Needed 400 times a year: the foot of an end frame in a hanging pod rack, under two posts and at the end of a shelf. The datum is the middle of the shelf's width, at this piece's underside. Posts, 40 mm square, stand on it 60 mm up at y ±135, with M6 threads in their ends at x ±9.5. Shelf beams butt against its face at x = +20, with M6 threads at y ±65 and ±145.5, 15 mm up. An M5-screwed floor strip lies below, its screws at y ±40. At y -235 it joins an aluminium tube that goes down, 60 mm along y, 40 mm along x, with 5 mm walls. The other end may reach y 155 and must be closed. Loads are 320 N from the shelf, 150 N from the lower tube, and 380 N sideways at that tube in an earthquake.

One end is welded to a tube, so this is the same kind of stock: 60 x 40 x 5 mm in 6063-T6, mitred at 45° at the inner end and cut square at y 152, where a 3 mm cap is welded on. It is powder coated after welding.

All the frame screws work inside the tube. Those for the posts enter by 11 mm holes in the bottom wall and clamp the top wall. Those for the beams enter at x -20 and clamp the wall that the beams touch. The floor strip's M5 threads are tapped in the bottom wall.

The lower tube hangs 100 mm outside the nearer post, which bends this piece by 150 N x 100 mm = 15 N·m. An earthquake adds 380 N x 100 mm = 38 N·m sideways; both together stay under 10 MPa.

The tightest place is the last access hole, whose edge lies 1 mm from the square end. It is drilled after the cap is welded on, as the weld would melt so thin an edge into the hole.

The model, in CadQuery:

```python
"""Left cross member. The origin is at the tube's mid-height, 30 mm above the underside."""

from math import radians, tan
import cadquery as cq

FRAME_T, EDGE_R = 40, 1           # thickness of an end frame, and the corners of its sections
ROW_Y = 510
CLEAR = {4: 4.5, 5: 5.5, 6: 6.6}
CBORE_D = 11
TUBE_H, TUBE_WALL, CAP_T, DROP_Y = 60, 5, 3, 275
SHELF_W = 310
POST_Y, POST_PORT = (SHELF_W - FRAME_T) / 2, 9.5
CROSS_OUT, CROSS_IN = SHELF_W / 2 - CAP_T, DROP_Y - ROW_Y   # ends of a cross member, from the middle of its row
POST_SCREWS = [(x, y) for y in (-POST_Y, POST_Y) for x in (-POST_PORT, POST_PORT)]
BEAM_H = 30
BEAM_PORTS = (65, 145.5)
STRIP_SCREW_Y = 40
DRAFT = 1


def slope(height, angle=DRAFT):
    return height * tan(radians(angle))


def mitred_tube(start, end, start_mitre, end_mitre, height=TUBE_H, wall=TUBE_WALL):
    """A tube along y; a positive mitre leans the top of its cut toward +y."""
    a, b = slope(height / 2, start_mitre), slope(height / 2, end_mitre)
    bore = cq.Workplane("XZ").rect(FRAME_T - 2 * wall, height - 2 * wall).extrude(end - start + height, both=True)
    return (
        cq.Workplane("YZ")
        .polyline([(start - a, -height / 2), (end - b, -height / 2), (end + b, height / 2), (start + a, height / 2)])
        .close()
        .extrude(FRAME_T / 2, both=True)
        .edges("|Y")
        .fillet(EDGE_R)
        .cut(bore)
    )


def shelf_bearer(start, end, start_mitre, end_mitre, hand=1):
    """A tube that takes the beams and floor strip of a row. Screw heads pass its outer wall and clamp the inner one."""
    outer = cq.Plane(origin=(hand * FRAME_T / 2, 0, (BEAM_H - TUBE_H) / 2), xDir=(0, 1, 0), normal=(hand, 0, 0))
    strip_holes = (
        cq.Workplane("XY", origin=(0, 0, -TUBE_H / 2))
        .pushPoints([(0, side * STRIP_SCREW_Y) for side in (-1, 1)])
        .circle(2.5)
        .extrude(TUBE_WALL)
    )
    return (
        mitred_tube(start, end, start_mitre, end_mitre)
        .copyWorkplane(cq.Workplane(outer))
        .pushPoints([(side * y, 0) for side in (-1, 1) for y in BEAM_PORTS])
        .cboreHole(CLEAR[6], CBORE_D, TUBE_WALL)
        .cut(strip_holes)
    )


hand = -1

underside = cq.Plane(origin=(0, 0, -TUBE_H / 2), xDir=(1, 0, 0), normal=(0, 0, -1))

result = (
    shelf_bearer(CROSS_IN, CROSS_OUT, -45, 0, hand)
    .copyWorkplane(cq.Workplane(underside))
    .pushPoints(POST_SCREWS)
    .cboreHole(CLEAR[6], CBORE_D, TUBE_WALL)
)
```
